A bought caster has to be bolted under the edge of an upright steel plate on a transport cart. The caster's top plate is 95 by 65 mm, with M8 holes at 72 by 45, the longer way across the cart. The upright is 8 mm thick and runs fore and aft, its middle 4 mm inboard of the swivel axis. On its lower edge it has a tab 30 mm long and 5 deep. The caster's wheel touches the floor 25 mm off the swivel and can point any way, so its load of up to 930 N may lie well to one side. The same piece goes at all four corners. It's used indoors, in bare hands' reach when casters are changed, and mustn't rust. 800 a year.

The piece turns a thin edge into a flat seat. I cut it by laser from S235 plate, 100 by 72, a few millimetres larger than the caster's plate all round. Four 9 mm holes take the M8 bolts.

The upright's tab stands in a slot of 8.3 by 30.3, set 4 mm off centre, so the pad can't be welded on crooked. Turned half round, the same pad suits the other side.

Thickness is 6 mm for two reasons. The 5 mm tab then ends 1 mm below the surface and can't hold the caster off its seat. And with the wheel pointing outwards, 930 N acts 29 mm from the upright: 27 N m. Even if only the metal beside the slot bent, (72 − 30.3) × 6²/6 = 250 mm³ would see 108 MPa. The blank is tumbled, and zinc plated after welding against rust.

The model, in FreeCAD:

```python
"""Caster pad. The upright's tab stands in its slot. Origin: over the swivel; +x points outward."""

import FreeCAD as App
import Part
from FreeCAD import Vector

TAB_PLAY = 0.3
CASTER_X = 190
CASTER_HOLES = (72, 45)
PLATE_X = 182
PLATE_T = 8
HINGE_X = PLATE_X + PLATE_T / 2
CASTER_PAD, CASTER_TAB = (100, 72, 6), (30, 5)
CLEAR = {3: 3.4, 4: 4.5, 5: 5.5, 6: 6.6, 8: 9}
SIDES = (-1, 1)


def grid(size):
    return [(i * size[0] / 2, j * size[1] / 2) for i in SIDES for j in SIDES]


length, width, height = CASTER_PAD
pad = Part.makeBox(length, width, height, Vector(-length / 2, -width / 2, 0))
corners = [e for e in pad.Edges if abs(e.CenterOfMass.z - height / 2) < 1e-6]
pad = pad.makeFillet(8, corners)

cuts = [
    Part.makeCylinder(CLEAR[8] / 2, height + 2, Vector(x, y, -1))
    for x, y in grid(CASTER_HOLES)
]
slot_x, slot_y = PLATE_T + TAB_PLAY, CASTER_TAB[0] + TAB_PLAY
cuts.append(
    Part.makeBox(
        slot_x, slot_y, height + 2,
        Vector(HINGE_X - CASTER_X - slot_x / 2, -slot_y / 2, -1),
    )
)
pad = pad.cut(cuts)

result = pad
Part.show(result)
```
